Please design the shaft that drives the upper brush wheel of a wire stripper at about 4,540 rpm. All positions run from the outer face of its belt pulley.

- 0 to 30: pulley, bore 10, with an M4 set screw at 26; a dust slinger follows, to 35. The belt pulls up to 110 N at 12.
- 35 to 41 and 77 to 83: bearings 6900 (10 x 22 x 6), with a loose sleeve between their inner rings.
- 86 to 90: wheel flange; 90 to 115: wheel; 115 to 119: second flange. All have 8.5 bores and are clamped by an M8 nut. Wire loads the wheel with 45 N.
- 132.5: a fixed side plate.

The bearing at 77 is already in its casting when the shaft enters from the wheel side. Seen from the nut, the shaft turns anticlockwise, and work must not loosen the nut. For wheel changes the shaft is held from the pulley end. Bearings should last 5,000 hours, in copper dust. We build 500 a year.

Everything on this shaft is threaded on from its two ends, so the diameters follow the order of assembly. It is turned from C45, and the bearing seats are ground between centres.

The seat near the wheel is 10.004. The one near the pulley is 10.001, because it must first pass through the other bearing. Between them and under the pulley the shaft is 9.97. A collar 13 across and 3 wide separates bearing and wheel flange. The arbor, 8.46, ends 1 short of the outer flange's face, so the nut clamps the flange and not the shaft.

The M8 is right-handed: drag on the wheel then tightens the nut. A 5.1 hexagon socket in the pulley end takes a key of 5, and the cone round its mouth serves as the grinding centre. A flat takes the pulley's set screw.

The belt acts 26 outside the nearer bearing: 110 x 26 = 2,860 N mm, or 29 MPa at 10 mm. The total length is 131, 1.5 short of the side plate.

CAD program (FreeCAD, mm):

```python
"""Upper spindle. Its M8 is right-handed, so that work tightens the nut."""

import math
import FreeCAD as App
import Part
from FreeCAD import Vector

HEAD_X = 58
WHEEL_W = 25
WHEEL_BORE = 8.5
BOSS_END = 53
BEARING = (10, 22, 6)                               # 6900, sealed: bore, outside, width
LIP_W = 2
BEARING_AT = (3, BOSS_END - LIP_W - BEARING[2])
PULLEY_X = 26
PULLEY_SCREW = 26                                   # set screw, from the pulley's left face
SHAFT_FLAT, FLAT_W = 0.5, 7                         # under a set screw: depth and width
SEAT_GRIP = (0.001, 0.004)                          # mid j5 at the pulley, which the other bearing must pass, and mid k5 at the wheel
COLLAR_D, COLLAR_W = 13, 3                          # on the spindle
WHEEL_FLANGE_T = 4
ARBOR_LEAD = 0.5                                    # chamfers of the arbor's end and the flanges' bores
WHEEL_X = HEAD_X + BOSS_END - LIP_W + COLLAR_W + WHEEL_FLANGE_T
NUT_X = WHEEL_X + WHEEL_W + WHEEL_FLANGE_T
SPINDLE_END = 157
SOCKET_FLATS, SOCKET_DEPTH = 5.1, 5                 # in the pulley's end: a key of 5 holds the spindle while its nut is turned
SOCKET_PILOT, SOCKET_MOUTH = (5.2, 7.5), 6.5        # the drilled hole, and the centre seat round it
SPINDLE_L = SPINDLE_END - PULLEY_X                  # along a spindle, z is counted from the pulley's end
COLLAR_AT = HEAD_X + BOSS_END - LIP_W - PULLEY_X
SPINDLE_THREAD = NUT_X - PULLEY_X - 1               # where the arbor ends and the M8's relief begins
SEAT_D = [BEARING[0] + grip for grip in SEAT_GRIP]  # shaft seats 6900
JOURNAL_D, ARBOR_D = BEARING[0] - 0.03, WHEEL_BORE - 0.04
SEATS = [(HEAD_X + x - PULLEY_X - 1, HEAD_X + x - PULLEY_X + BEARING[2] + 1) for x in BEARING_AT]
UNDERCUT_D, UNDERCUT_W = 9.6, 1.5                   # for the grinding wheel
RELIEF_D, RELIEF_W = 6.2, 2.5                       # behind an M8
M8_LEAD, CENTRE_D = 0.9, 2.5                        # chamfer of the thread; centre holes

outer, inner, journal, arbor, undercut, relief = (d / 2 for d in (*SEAT_D, JOURNAL_D, ARBOR_D, UNDERCUT_D, RELIEF_D))
(outer_from, outer_to), (inner_from, _) = SEATS
taper, mouth, (pilot, drilled) = math.tan(math.radians(30)), SOCKET_MOUTH / 2, (SOCKET_PILOT[0] / 2, SOCKET_PILOT[1])
centre = CENTRE_D / 2 / taper
profile = [(0, drilled + 0.6 * pilot), (pilot, drilled), (pilot, (mouth - pilot) / taper), (mouth, 0),
           (journal - 0.5, 0), (journal, 0.5), (journal, outer_from), (outer, outer_from), (outer, outer_to),
           (journal, outer_to), (journal, inner_from), (inner, inner_from), (inner, COLLAR_AT - UNDERCUT_W),
           (undercut, COLLAR_AT - UNDERCUT_W), (undercut, COLLAR_AT), (COLLAR_D / 2, COLLAR_AT), (COLLAR_D / 2, COLLAR_AT + COLLAR_W),
           (arbor, COLLAR_AT + COLLAR_W), (arbor, SPINDLE_THREAD - ARBOR_LEAD), (arbor - ARBOR_LEAD, SPINDLE_THREAD),
           (relief, SPINDLE_THREAD), (relief, SPINDLE_THREAD + RELIEF_W),
           (4, SPINDLE_THREAD + RELIEF_W), (4, SPINDLE_L - M8_LEAD), (4 - M8_LEAD, SPINDLE_L),
           (CENTRE_D / 2, SPINDLE_L), (0, SPINDLE_L - centre)]
points = [Vector(r, 0, z) for r, z in profile]
spindle = Part.Face(Part.makePolygon(points + points[:1])).revolve(Vector(0, 0, 0), Vector(0, 0, 1), 360)

corner = SOCKET_FLATS / 2 / math.cos(math.radians(30))
hexagon = [Vector(corner * math.cos(math.radians(a)), corner * math.sin(math.radians(a)), 0) for a in range(30, 390, 60)]
socket = Part.Face(Part.makePolygon(hexagon + hexagon[:1])).extrude(Vector(0, 0, SOCKET_DEPTH))
spindle = spindle.cut(socket)

flat = Part.makeBox(BEARING[0], 2, FLAT_W,                                          # flat for the set screw
                    Vector(-BEARING[0] / 2, BEARING[0] / 2 - SHAFT_FLAT, PULLEY_SCREW - FLAT_W / 2))
spindle = spindle.cut(flat)

result = spindle
Part.show(result)
```
